This little pin passes the curling force into a robot fingertip. Two bronze plates, each 1.2 mm thick with their inner faces 2.3 mm apart, must hold it fast. Between them a steel link, 1.5 mm thick, swings on it under grease. The eyes of link and plates are all 3.6 mm across outside, and we'll ream their holes to suit your pin.

The link pushes with up to 298 N. Fixed walls stand 2.5 mm to each side of the middle plane. As the finger bends, the pin's ends come out from behind those walls, and on the way back they pass in again, so they must not catch. Four in each hand makes 12,000 a year.

The diameter is a balance between the pin and the eyes round it. At 2 mm each eye keeps 0.8 mm of wall. The link bears on it with 298 / (2 × 1.5) = 99 MPa, and the pin bends at about 149 N × 1.4 mm / 0.785 mm³ = 265 MPa. Hardened steel carries both and doesn't wear as soft steel would.

Hardened and ground rod is sold at this diameter, so its outside stays as bought. The lathe only faces, chamfers and parts it.

The plates' outer faces are 4.7 mm apart. The pin is 4.6 mm long, so each end lies 0.05 mm inside its face and has nothing to catch on the walls. That still uses nearly the whole of both plates for the press fit. The end chamfers are only 0.1 mm, enough to start the pin without giving up grip.

The part in build123d (millimetres):

```python
"""Crank pin. One end stands on z = 0, so the middle plane between the plates lies at z = 2.3."""

from functools import cache
from build123d import *

PIN_D = 2
CRANK_PIN_L, CRANK_PIN_EDGE = 4.6, 0.1  # pressed into both crank plates, it stays within their faces while the link floats on it


@cache
def make_crank_pin():
    return ring(0, PIN_D, CRANK_PIN_L, CRANK_PIN_EDGE)


def ring(bore, outside, width, edge=0):
    with BuildPart() as part:
        Cylinder(outside / 2, width, align=(Align.CENTER, Align.CENTER, Align.MIN))
        if edge:
            chamfer(part.edges().filter_by(GeomType.CIRCLE), edge)
        if bore:
            Hole(bore / 2)
    return part.part


result = make_crank_pin()
```
